Six tubes meet a small sealing face through this part. Lengths run rearward from its seat on the stator ring; angles run clockwise from the top, seen from the front.

- Ring: 36 mm outside, 18 mm bore, spigot 32.96 x 1.7 mm; a 3 mm dowel stands 3 mm out at 0°, radius 13.5 mm.
- A plastic gasket, 17.8 mm across, bears 1.5 mm in front of the seat with 2 kN, on a raised land 6.8 mm across. Its six 0.5 mm holes lie on a 4.6 mm circle, every 60° from 0°.
- Three 2 mm gasket pins reach the seat plane, radius 5.5 mm, at 30°, 150° and 210°.
- Ports: 10-32 UNF for 1/16 inch tube, 40° cone, 2.3 mm pilot.
- Three M4 x 35 screws, heads 7 mm, at 90°, 210° and 330°, radius 13.5 mm. Their thread starts 27 mm in front of the seat; engage at least 4 mm.
- Leaks drain at 180°, by a groove across the ring's end, 2 mm wide and 1 mm deep.
- Water, methanol and acetonitrile at 34 MPa.
- 3,000 a year; 40 mm diameter available.

Six 4.83 mm threads can't stand side by side on a 4.6 mm circle, so the ports fan out at 35° from the axis. Where the threads end, about 1.5 mm of steel separates them. The rear nose is coned to stand square to the ports, so drills and cutters enter a square face.

The liquid touches this part, hence 316 stainless. It is turned, then the ports are drilled and milled on an indexing fixture. Short 0.5 mm passages are drilled from the flat side to meet the tube seats.

A 17.8 mm pad stands 1.5 mm forward into the ring's bore and is lapped for the gasket. Round it, a 33 mm lip takes the ring's spigot, with a 2 mm drain notch at the bottom.

The flange is 5 mm thick. Screw seats sunk to 2.5 mm put 35 - 27 - 2.5 = 5.5 mm of screw into the thread, about 4.8 mm of it full thread. The gasket pins enter 2.05 mm blind holes.

CAD program (CadQuery, mm):

```python
"""Stator."""

import cadquery as cq
from math import cos, radians, sin, tan

BODY_D, EDGE = 36, 0.3
R = BODY_D / 2
LIP_D = 33
LIP_L = 1.5
DRAIN_AT = 180
DRAIN_W = 2
BOLT_R = 13.5
BOLT_AT, BOLT_HOLE = (90, 210, 330), 4.5  # M4 stator screws
DOWEL_HOLE = 3.1
DOWEL_DEPTH = 3.5
TRAVEL = 60
PORT_R, PASSAGE_D = 2.3, 0.5
PORTS = {n: (n - 4) % 6 * TRAVEL for n in range(1, 7)}  # anticlockwise from the rear: 1 and 4 loop, 2 pump, 3 column, 5 and 6 vents
CARRIER_D = 17.8
PIN_HOLE = 2.05
FACE_PIN_R, FACE_PIN_DEPTH, FACE_PINS = 5.5, 2, (30, 150, 210)  # uneven, so the face fits one way only
TUBE_HOLE = 1.65
FLANGE_L, STATOR_L, NOSE_D = 5, 13, 25.5
BOLT_SEAT_D = 7.4
BOLT_SEAT_Z = 2.5
PORT_TILT, PORT_Z, PORT_DEPTH, PILOT_L, CONE = 35, 1.2, 12, 2.3, 40
UNF_D = 4.83
UNF_CORE = 4
UNF_DEPTH = 5.25
TAPER = 2 * tan(radians(CONE / 2))
CONE_END = PILOT_L + (UNF_CORE - TUBE_HOLE) / TAPER


def polar(radius, *angles):
    return [(radius * cos(radians(a)), radius * sin(radians(a))) for a in angles]


DOWEL = [(BOLT_R, 0)]
BOLTS, PASSAGES = polar(BOLT_R, *BOLT_AT), polar(PORT_R, *PORTS.values())


def port(n):
    """The seat of port n in the stator; its z points out of the port."""
    return cq.Location((0, 0, 0), (0, 0, 1), PORTS[n]) * cq.Location((PORT_R, 0, PORT_Z), (0, 1, 0), PORT_TILT)


def turned(*outline):
    """A solid of revolution about z from its half section: (r, z)."""
    return cq.Workplane("XZ").polyline(outline).close().revolve(360, (0, 0), (0, 1))


def drill(d, points, z0, z1):
    """Cutters for holes along z."""
    return cq.Workplane("XY", origin=(0, 0, z0)).pushPoints(points).circle(d / 2).extrude(z1 - z0)


def nose_z(r):
    """The stator's coned nose, which stands square to the ports."""
    return PORT_Z + (PORT_DEPTH - (r - PORT_R) * sin(radians(PORT_TILT))) / cos(radians(PORT_TILT))


NOSE_END_R = (nose_z(0) - STATOR_L) / tan(radians(PORT_TILT))

thread, out = PORT_DEPTH - UNF_DEPTH, PORT_DEPTH + 1
socket = turned((0, 0), (TUBE_HOLE / 2, 0), (TUBE_HOLE / 2, PILOT_L), (UNF_CORE / 2, CONE_END), (UNF_CORE / 2, thread),
                (UNF_D / 2, thread), (UNF_D / 2, out), (0, out))
stator = (
    turned((0, -LIP_L), (CARRIER_D / 2, -LIP_L), (CARRIER_D / 2, 0), (LIP_D / 2, 0), (LIP_D / 2, -LIP_L),
           (R - EDGE, -LIP_L), (R, -LIP_L + EDGE), (R, FLANGE_L - EDGE), (R - EDGE, FLANGE_L),
           (NOSE_D / 2, FLANGE_L), (NOSE_D / 2, nose_z(NOSE_D / 2)), (NOSE_END_R, STATOR_L), (0, STATOR_L))
    .cut(drill(BOLT_HOLE, BOLTS, 0, FLANGE_L))
    .cut(drill(BOLT_SEAT_D, BOLTS, BOLT_SEAT_Z, STATOR_L))
    .cut(drill(DOWEL_HOLE, DOWEL, 0, DOWEL_DEPTH))
    .cut(drill(PIN_HOLE, polar(FACE_PIN_R, *FACE_PINS), -LIP_L, FACE_PIN_DEPTH - LIP_L))
    .cut(drill(PASSAGE_D, PASSAGES, -LIP_L, PORT_Z + PASSAGE_D))
)
drain = (
    cq.Workplane("XY")
    .box(2 * (BODY_D - LIP_D), DRAIN_W, 2 * LIP_L)
    .translate((R, 0, -LIP_L))
    .rotate((0, 0, 0), (0, 0, 1), DRAIN_AT)
)
stator = stator.cut(drain)
for n in PORTS:
    stator = stator.cut(cq.Workplane(obj=socket.val().moved(port(n))))

result = stator
```
